The middle of a laser cutting head has to join lens, protective windows and gas supply. From the beam axis and the body's lower face: a 50 mm lens seats at 93.7 mm, and a barrel closes the top at 160 mm with a 50.17 mm spigot and M6 screws from below at ±24 mm fore and aft, ±39 mm across. Two window drawers, 44 mm wide and 17.8 mm high, slide in from the front with their lower sides at 26 and 70 mm, and reach 23 mm past the beam; each has M4 screws at ±38 mm. A nozzle plate hangs below on M5 at ±38 and ±20 mm. Nitrogen at 20 bar enters under the lower window, cooling water needs two G1/8 fittings, and a sensor lead must pass from bottom to top. 400 a year.

Everything here refers to one beam axis, so I mill the body from a single block of 6061, 130 × 124 × 160 mm, with its corners cut off. At 400 a year no casting pattern is needed, and solid metal does not leak at 20 bar.

A 30 mm bore follows the beam and widens to 50.2 mm for lens and barrel. The drawer slots are 62 mm wide and 18 mm high. A 16 mm cutter entering from the front leaves 8 mm corners, and the flat between them is 46 mm, enough for the 44 mm drawers. Between the upper slot and the lens seat 5.7 mm remain.

The barrel's screws sit in deep counterbores beside the slots, with 2.5 mm of wall between. Gas enters 15 mm above the lower face, under the first slot. Two drillings meet in a rear corner to carry the water. The rear port lies 39 mm from the beam axis, not 42 mm like the side port: at 42 mm it could not seal, since the flat of the rear face would end only 4.8 mm further out, where a fitting 13 mm across needs at least 6.5 mm. At 39 mm there are 7.8 mm of flat. The 6 mm drilling from the side is 24 mm deep: it ends 1 mm past the rear port's axis, and so meets it. An 8 mm hole takes the sensor lead to a threaded socket on top. The body is anodised black.

The model, in build123d:

```python
"""Head body. z is measured from the nozzle's tip, 105 mm below the body's lower face; x points to the front, where the drawers enter."""

from collections import namedtuple
from math import acos, radians, sin, tan
from build123d import *

Seat = namedtuple("Seat", "side at d top floor core lead", defaults=(0, 0))  # round recess; core: opening that is already there; lead: chamfer of a fit
Flat = namedtuple("Flat", "side box top floor cutter lead", defaults=(0,))  # milled face or slot
Holes = namedtuple("Holes", "side at d top depth pitch reamed point", defaults=(0, False, 0))  # tapped if it has a pitch; point: the drill's, where it matters
Slot = namedtuple("Slot", "side at d top depth length turn lead")  # for a dowel of diameter d, which it locates across only
Undercut = namedtuple("Undercut", "side d top floor core")  # recess behind a narrower bore
Bolts = namedtuple("Bolts", "side at d length head face kind", defaults=("ISO4762",))  # head: under the heads; face: where the thread starts
PITCH = {3: 0.5, 4: 0.7, 5: 0.8, 6: 1, 8: 1.25, 10: 1.5, 12: 1.75, 16: 2}
CLEARANCE = {3: 3.4, 4: 4.5, 5: 5.5, 6: 6.6, 8: 9, 10: 11, 12: 13.5, 16: 18.5}
HEAD = {3: 5.5, 4: 7, 5: 8.5, 6: 10, 8: 13, 10: 16, 12: 18, 16: 24}
STOCK = 3  # how far above the face a hole's cutter starts
DRILL_POINT = 140
CENTRE = [(0, 0)]


def corners_of(u, v, about=(0, 0)):
    return [(about[0] + i * u, about[1] + j * v) for i, j in ((1, 1), (-1, 1), (-1, -1), (1, -1))]


def sign(side):
    return 1 if side[0] == "+" else -1


def tapped(bolts):
    return Holes(bolts.side, bolts.at, bolts.d, bolts.face, bolts.length - abs(bolts.head - bolts.face) + 2 * PITCH[bolts.d], PITCH[bolts.d])


def spotted(bolts, depth=STOCK, room=2):
    return Seat(bolts.side, bolts.at, HEAD[bolts.d] + room, bolts.head + sign(bolts.side) * depth, bolts.head)


SOCKET_D = 16
SOCKET_PITCH = 1.5
BODY_FOOT = 105
BODY_TOP = 265
BODY_OUTLINE = [(65, 48, 3), (51, 62, 3), (-51, 62, 3), (-65, 48, 3), (-65, -48, 3), (-51, -62, 3), (51, -62, 3), (65, -48, 3)]
BODY_FRONT, BODY_SIDE = BODY_OUTLINE[0][0], BODY_OUTLINE[1][1]
WINDOW_T = 7
APERTURE = 30
DRAWERS = (131, 175)
DRAWER_SLOT = (62, 18)
LENS_D = 50
LENS_CLEAR = 44
LENS_EDGE = 4
SILICA = 1.45
FOCUSING, COLLIMATING, FOCUS_AT, FIBRE_END = 200, 100, -1, 537  # focal lengths, and the two points that they join


def lens_curve(focal):
    return (SILICA - 1) * focal


def lens_thickness(focal):
    return LENS_EDGE + lens_curve(focal) - (lens_curve(focal) ** 2 - (LENS_CLEAR / 2) ** 2) ** 0.5


def back_focus(focal):
    """From a lens's flat face to its focal point."""
    return focal - lens_thickness(focal) / SILICA


WINDOW_SHIFT = len(DRAWERS) * WINDOW_T * (1 - 1 / SILICA)  # the protective windows push the focus out
LENS_SEATS = round(FOCUS_AT + WINDOW_SHIFT + back_focus(FOCUSING), 1), round(FIBRE_END - back_focus(COLLIMATING) - LENS_EDGE, 1)
DRAWER_BOLTS = Bolts("+X", [(-38, 9), (38, 9)], 4, 25, 80, BODY_FRONT)
BARREL_BOLTS = Bolts("-Z", corners_of(24, 39), 6, 60, BODY_TOP - 48, BODY_TOP)
PLATE_BOLTS = Bolts("-Z", corners_of(38, 20), 5, 35, BODY_FOOT - 25, BODY_FOOT)
PORT_D, PORT_PITCH = 9.728, 0.907  # G1/8
GAS_PORT, SIDE_PORT, REAR_PORT, SENSOR_PORT = (0, 120), (-42, 240), (-39, 240), (48, -46)  # gas, and water at the side and the rear, where the flat is narrower
BODY_CUTS = [
    Seat("+Z", CENTRE, APERTURE, BODY_TOP, BODY_FOOT - 1), Seat("+Z", CENTRE, LENS_D + 0.2, BODY_TOP, LENS_SEATS[0], APERTURE, 0.5),
    Holes("+Z", [SENSOR_PORT], SOCKET_D, BODY_TOP, 12, SOCKET_PITCH), Holes("+Z", BARREL_BOLTS.at, CLEARANCE[6], BODY_TOP, 52),
    spotted(BARREL_BOLTS, BARREL_BOLTS.head - BODY_FOOT, 1), tapped(PLATE_BOLTS), Holes("+Z", [SENSOR_PORT], 8, BODY_TOP, 82), Holes("-Z", [SENSOR_PORT], 8, BODY_FOOT, 82),
    *[Flat("+X", (-DRAWER_SLOT[0] / 2, z, DRAWER_SLOT[0] / 2, z + DRAWER_SLOT[1]), BODY_FRONT, -24, 16, 1) for z in DRAWERS],
    tapped(DRAWER_BOLTS)._replace(at=[(y, z + up) for z in DRAWERS for y, up in DRAWER_BOLTS.at]),
    Holes("-Y", [GAS_PORT, SIDE_PORT], PORT_D, -BODY_SIDE, 9, PORT_PITCH), Holes("-Y", [GAS_PORT], 6, -BODY_SIDE, 52), Holes("-Y", [SIDE_PORT], 6, -BODY_SIDE, 24),
    Holes("-X", [REAR_PORT], PORT_D, -BODY_FRONT, 9, PORT_PITCH), Holes("-X", [REAR_PORT], 5, -BODY_FRONT, 23),
]
AXES = {"X": Vector(1, 0, 0), "Y": Vector(0, 1, 0), "Z": Vector(0, 0, 1)}
CUT = Mode.SUBTRACT


def across(axis, at):
    """The sketch plane across an axis."""
    return {"X": Plane.YZ.offset(at), "Y": Plane.XZ.offset(-at), "Z": Plane.XY.offset(at)}[axis[-1]]


def point(axis, at, uv=(0, 0)):
    return across(axis, at).from_local_coords(tuple(uv))


def facing(side, at=0.0, uv=(0, 0), turn=0.0):
    """The place of a round piece whose own z points to that side."""
    return Plane(point(side, at, uv), across(side, 0).x_dir, AXES[side[1]] * sign(side)).location * Rot(0, 0, turn)


def outline(corners):
    """A polygon; corners with a third number are rounded."""
    runs = []
    for before, corner, after in zip([corners[-1], *corners], corners, [*corners[1:], corners[0]]):
        here = Vector(corner[:2])
        if len(corner) == 2:
            runs.append([here])
            continue
        back, on = (Vector(before[:2]) - here).normalized(), (Vector(after[:2]) - here).normalized()
        half, r = acos(back.dot(on)) / 2, corner[2]
        runs.append([here + back * (r / tan(half)), here + (back + on).normalized() * (r / sin(half) - r), here + on * (r / tan(half))])
    edges = []
    for run, following in zip(runs, [*runs[1:], runs[0]]):
        edges += [Edge.make_three_point_arc(*run)] if len(run) == 3 else []
        edges.append(Edge.make_line(run[-1], following[0]))
    return Face(Wire(edges))


def box_corners(box, r=0):
    u0, v0, u1, v1 = box
    return [(u, v, r) if r else (u, v) for u, v in ((u0, v0), (u1, v0), (u1, v1), (u0, v1))]


def inset(corners, by):
    """The same polygon, drawn in all round."""
    points = [Vector(c[:2]) for c in corners]
    way = 1 if sum(a.cross(b).Z for a, b in zip(points, [*points[1:], points[0]])) > 0 else -1
    moved = []
    for before, here, after, corner in zip([points[-1], *points], points, [*points[1:], points[0]], corners):
        m, n = (Vector(0, 0, way).cross(v).normalized() for v in (here - before, after - here))
        new = here + (m + n) * (by / (1 + m.dot(n)))
        moved.append((new.X, new.Y, *(max(r - by, 3) for r in corner[2:])))
    return moved


def extruded(axis, start, end, *polygons, mode=Mode.ADD):
    extrude([across(axis, start) * outline(p) for p in polygons], abs(end - start), AXES[axis[-1]] * (1 if end > start else -1), mode=mode)


def lofted(axis, rows, mode=Mode.ADD):
    return loft([across(axis, at) * outline(corners) for at, corners in rows], ruled=True, mode=mode)


def turned_at(axis, profile, at):
    """A profile of (radius, place along the axis), turned about that axis at each point."""
    with BuildPart(mode=Mode.PRIVATE) as body:
        revolve(Plane.XZ * outline(profile), Axis.Z)
    return [facing("+" + axis[-1], 0, uv) * body.part for uv in at]


def drill_size(holes):
    return round((holes.d - holes.pitch - 0.2 * holes.reamed) * 20) / 20


def drill_depth(holes):
    return holes.depth + 2 * holes.pitch + holes.reamed


def swept_by(cut):
    """The solids that the cutters of a seat, a flat, a slot or some holes sweep."""
    up = sign(cut.side)
    if isinstance(cut, Flat):
        u0, v0, u1, v1 = cut.box
        with BuildSketch(across(cut.side, cut.floor), mode=Mode.PRIVATE) as field:
            with Locations(((u0 + u1) / 2, (v0 + v1) / 2)):
                if min(u1 - u0, v1 - v0) > cut.cutter:
                    RectangleRounded(u1 - u0, v1 - v0, cut.cutter / 2)
                else:
                    SlotOverall(max(u1 - u0, v1 - v0), cut.cutter, rotation=90 * (v1 - v0 > u1 - u0))
        solids = [extrude(field.sketch, abs(cut.top - cut.floor) + 0.5, AXES[cut.side[1]] * up, mode=Mode.PRIVATE)]
        if cut.lead:
            mouth = box_corners(cut.box, cut.cutter / 2)
            solids.append(lofted(cut.side, [(cut.top - up * (cut.lead + 0.5), inset(mouth, 0.5)), (cut.top + up * 0.5, inset(mouth, -cut.lead - 0.5))], Mode.PRIVATE))
        return solids
    if isinstance(cut, Slot):
        with BuildSketch(across(cut.side, cut.top - up * cut.lead), mode=Mode.PRIVATE) as slot:
            with Locations(cut.at):
                SlotOverall(cut.length, cut.d, rotation=cut.turn)
        out = AXES[cut.side[1]] * up
        return [extrude(slot.sketch, cut.depth - cut.lead, -out, mode=Mode.PRIVATE), extrude(slot.sketch, cut.lead + 0.5, out, taper=-45, mode=Mode.PRIVATE)]
    if isinstance(cut, Undercut):
        return turned_at(cut.side, box_corners((0, cut.top, cut.d / 2, cut.floor)), CENTRE)
    if isinstance(cut, Seat):
        r, over = cut.d / 2, cut.top + up * 0.5
        mouth = [(r + cut.lead + 0.5, over), (r, cut.top - up * cut.lead)] if cut.lead else [(r, over)]
        return turned_at(cut.side, [(0, over), *mouth, (r, cut.floor), (0, cut.floor)], cut.at)
    r, core, over, end = cut.d / 2, drill_size(cut) / 2, cut.top + up * STOCK, cut.top - up * drill_depth(cut)
    step = [(r, cut.top - up * cut.depth), (core, cut.top - up * cut.depth)] if core < r else []
    return turned_at(cut.side, [(0, over), (r, over), *step, (core, end), (0, end - up * core / tan(radians((cut.point or DRILL_POINT) / 2)))], cut.at)


def machined(cuts):
    """Takes seats, flats and holes out of the part that is being built."""
    add([solid for cut in cuts for solid in swept_by(cut)], mode=CUT)


with BuildPart() as body:
    extruded("Z", BODY_FOOT, BODY_TOP, BODY_OUTLINE)
    machined(BODY_CUTS)

result = body.part
```
